Each main pole of a motor starter is closed by a moving contact that spans two fixed ones. It carries 25 A continuously and 150 A while the motor starts, in cabinet air of up to 40 °C.

Take the middle of the carrier window's sill as datum. The window is 6.3 mm wide and 8.2 mm high, and runs through a plastic tower 10 mm long. A peg hangs 0.8 mm from its roof. The contact must go in through this window, then stay centred both ways while it lifts up to 1.7 mm off the sill. A coil spring, 5 mm outside and 4 mm inside, presses on its middle with up to 8.2 N.

The fixed tips are centred 10.4 mm to either side. Ours are bought rivets with a domed 6 mm head, 1.5 mm high and 1.2 mm at its rim, and a shank 3 mm in diameter and 3 mm long. The chamber is 10.2 mm wide, and steel arc plates stand 16.7 mm from the middle. Three per starter makes 300,000 a year.

The current sets the material and section. Copper, 6 x 1.5 mm, gives 9 mm² and 25 / 9 = 2.8 A/mm², somewhat more round the spring's peg. The part is a flat stamping, nickel plated against tarnish.

The 1.5 mm sheet leaves half of the 3 mm rivet shank to form the closing head. The 3.1 mm holes are 10.4 mm from the middle, and the ends run 3 mm further, just enough to back the 6 mm heads. That leaves 3.3 mm to the arc plates.

Four ears, 7.4 mm across, straddle the tower with 0.2 mm of play at each end. They are wider than the window, so the contact cannot slide out. Tilted 60° it measures 7.4 x 0.5 + 1.5 x 0.87 = 5.0 mm across, or 5.7 mm with its tips, and so passes through.

A 3.7 mm peg, half-sheared 0.8 mm high, centres the spring without another piece. Bending is slight: counting only the 2.3 mm of width beside the peg, 4.1 x 10.4 / (2.3 x 1.5² / 6) = 49 MPa.

The part in CadQuery (millimetres):

```python
"""Bridge."""

import cadquery as cq

RIVET_PLAY = 0.1
STRIP_T, TIP_Y = 1.5, 10.4
TIP = dict(shank=3, grip=STRIP_T)
MAIN = dict(tip=TIP, bridge=6, bridge_t=TIP["grip"], peg=3.7, peg_h=0.8)
EAR = 0.7
EAR_Y = (5.2, 6.7)
EAR_R = 0.3


def flip(points, su, sv):
    return [(su * u, sv * v) for u, v in points]


def mirrored(points):
    """A whole outline from its right half."""
    return points + flip(points, -1, 1)[::-1]


def tip_hole(way):
    return way["tip"]["shank"] + RIVET_PLAY


def bridge_outline(way):
    """Four ears straddle the carrier's tower."""
    x = way["bridge"] / 2
    end = [(x, EAR_Y[0]), (x + EAR, EAR_Y[0]), (x + EAR, EAR_Y[1]), (x, EAR_Y[1] + EAR), (x, TIP_Y + x)]
    return mirrored(flip(end, 1, -1)[::-1] + end)


way = MAIN
base = cq.Workplane("XY")

bridge = (
    base.polyline(bridge_outline(way)).close().extrude(way["bridge_t"])
    .edges("|Z").fillet(EAR_R)
)

# half-sheared peg that centres the spring
bridge = bridge.union(base.circle(way["peg"] / 2).extrude(way["bridge_t"] + way["peg_h"]))
bridge = bridge.cut(base.circle(way["peg"] / 2).extrude(way["peg_h"]))

bridge = bridge.cut(
    base.pushPoints([(0, TIP_Y), (0, -TIP_Y)]).circle(tip_hole(way) / 2).extrude(way["bridge_t"])
)

result = bridge
```
